Each digit of a powered glove is moved by a flexible rod: a 1 mm stainless strand, coated with nylon to 2 mm. This part ends the rod at the fingertip.

What it has to do:
- Join the bared strand to a brass M2 insert, 4 mm long, in the fingertip's plastic anchor.
- Carry 25 N in both directions, 37 N at peak.
- Pass through eyelets of 2.5 mm bore, so that the glove's soft guide can be taken off over the rod's end.
- Resist sweat and cleaning agents.

The yearly need is 750.

Because a guide has to slide off over it, I make this part no thicker than the rod: 2 mm all along. It can then start as 2 mm stainless wire, whose outside needs no turning. The thread is cut, the piece parted off, and the bore drilled in a jig. Grade 303 would cut most cleanly at this size, but its sulphur lets salty sweat and chlorine cleaners pit it. So the wire has to be 316L, which withstands sweat and wiping with the usual cleaners; it asks for sharp tools and a slower cut.

The stud is M2 and 4 mm long, the full depth of the insert, with a 0.3 mm chamfer to start it. Behind it a 4.5 mm barrel has a 1.1 mm bore, 3.5 mm deep, in which the bared strand is crimped. The last millimetre stays solid between bore and thread.

The barrel's wall is 0.45 mm, or 2.2 mm² of section. The thread's core is weaker, with 1.8 mm², and the peak of 37 N stresses it with only 21 MPa. The crimp's grip on the strand is what needs a pull test.

CAD program (OpenSCAD, mm):

```openscad
// Ferrule. No thicker than the rod, so that a guide unscrews from it and slides off.

$fn = 96;
eps = 0.01;

tip_insert_l = 4;
rod_d = 2;
// a barrel that is crimped on the rod's core, with an M2 stud
ferrule_l = 4.5;
ferrule_bore = 1.1;
bore_l = ferrule_l - 1;
chamfer = 0.3;

difference() {
    rotate_extrude()
        polygon([
            [0, -ferrule_l],
            [rod_d / 2, -ferrule_l],
            [rod_d / 2, tip_insert_l - chamfer],
            [rod_d / 2 - chamfer, tip_insert_l],
            [0, tip_insert_l]
        ]);

    translate([0, 0, -ferrule_l - eps])
        cylinder(d = ferrule_bore, h = bore_l + eps);
}
```
